- Curls the tip of a robot finger as the finger swings: it ties the tip to a fixed point in the palm.
- Ends: two hardened 3 mm pins, parallel, 96.55 apart. The link turns on both.
- Pull: up to 300 N in a full grip, 240,000 times a year.
- Width of the space along the pins: 3.3.
- Obstacle: the foot of the finger's outer wall. During the swing its corner passes 12 to 21 from the palm's pin, and comes within 0.8 of the straight line between the pins, on the outer side.
- Other neighbours, from the same line: on the inner side, a shoulder beside the palm's pin comes within 4.0 with the finger shut, and the finger's inner wall within 3.0 near the tip. On the outer side, the tip's round boss comes within 2.5 with the finger open, about 4 from the tip's pin.
- Play at the pins shows up as a loose fingertip, so keep it small.
- Three per robot, 180 a year. Dry, lightly greased.

A straight bar on the pin line would hit the finger's wall, which comes within 0.8 mm of that line. I therefore step the bar 2.3 mm to the inner side, 13 mm from the palm's pin, and let it run back to the line near the tip. At 4.5 mm wide it just clears the corner, by about 0.8 mm. Two places are tighter: 0.3 mm to the shoulder beside the palm's pin with the finger shut, and 0.2 mm to the tip's boss with it open. The outline may therefore grow by no more than 0.1 mm a side.

The step costs some bending: 300 / 13.5 + 300 × 2.3 / 10.1 = 90 MPa. Across an eye, 6 mm wide with 3 mm of thickness, the pull gives 34 MPa. 42CrMo4 has ample fatigue strength for both and wears well on the pins.

The outline is laser-cut from 3 mm plate, which leaves 0.3 of side play. A laser-cut hole would be too rough for a pivot, so both eyes are drilled and reamed to 3.03 in a jig, which also sets their distance.

The model, in FreeCAD:

```python
"""Tip link. x runs outward and y forward from the pin on which the whole finger swings; the palm's pin for this link is at (9, -3)."""

from math import asin, atan2, cos, degrees, hypot, radians, sin

import FreeCAD as App
import Part
from FreeCAD import Vector

SLIP = 0.03
KNUCKLE_AT = (16, 96.5)
TIP_A = 125
LINK_T = 3
LINK_W = 4.5
LINK_EYE = 3
LINK_PIN = 3
ANCHOR_PIN, TIP_PIN, LINK_BENDS = (9, -3), (2, 8), [(6.6, 10), (8.5, 80)]


def polar(r, angle, at=(0, 0)):
    return at[0] + r * cos(radians(angle)), at[1] + r * sin(radians(angle))


def turned_by(point, angle, at=(0, 0)):
    return polar(hypot(*point), degrees(atan2(point[1], point[0])) + angle, at)


LINK_END = turned_by(TIP_PIN, TIP_A, KNUCKLE_AT)


def line(a, b):
    return Part.LineSegment(Vector(*a, 0), Vector(*b, 0)).toShape()


def arc(a, b, c):
    return Part.Arc(Vector(*a, 0), Vector(*b, 0), Vector(*c, 0)).toShape()


def tip_link_outline():
    """A strip along the path, round at the outside of each bend, with an eye at each end."""
    path = [ANCHOR_PIN, *LINK_BENDS, LINK_END]
    headings = [degrees(atan2(b[1] - a[1], b[0] - a[0])) for a, b in zip(path, path[1:])]
    first, last = headings[0], headings[-1]
    half = LINK_W / 2
    mouth = degrees(asin(half / LINK_EYE))  # half the angle at which the strip meets an eye

    def flank(side):
        """One side of the strip, from the anchor pin on: 1 is left, -1 is right."""
        edges = []
        start = polar(LINK_EYE, first + side * mouth, ANCHOR_PIN)
        for at, a, b in zip(LINK_BENDS, headings, headings[1:]):
            middle = (a + b) / 2 + side * 90
            if (b - a) * side < 0:  # outside of the bend
                p = polar(half, a + side * 90, at)
                q = polar(half, b + side * 90, at)
                edges += [line(start, p), arc(p, polar(half, middle, at), q)]
                start = q
            else:
                corner = polar(half / cos(radians((b - a) / 2)), middle, at)
                edges.append(line(start, corner))
                start = corner
        edges.append(line(start, polar(LINK_EYE, last + 180 - side * mouth, LINK_END)))
        return edges

    def eye(at, angle):
        """The round of an eye that opens towards angle."""
        return arc(polar(LINK_EYE, angle - mouth, at),
                   polar(LINK_EYE, angle + 180, at),
                   polar(LINK_EYE, angle + mouth, at))

    edges = [*flank(1), eye(LINK_END, last + 180), *reversed(flank(-1)), eye(ANCHOR_PIN, first)]
    return Part.Face(Part.Wire(edges))


def make_tip_link():
    link = tip_link_outline().extrude(Vector(0, 0, LINK_T))
    for x, y in (ANCHOR_PIN, LINK_END):
        link = link.cut(Part.makeCylinder((LINK_PIN + SLIP) / 2, LINK_T + 2, Vector(x, y, -1)))
    return link


result = make_tip_link()
Part.show(result)
```
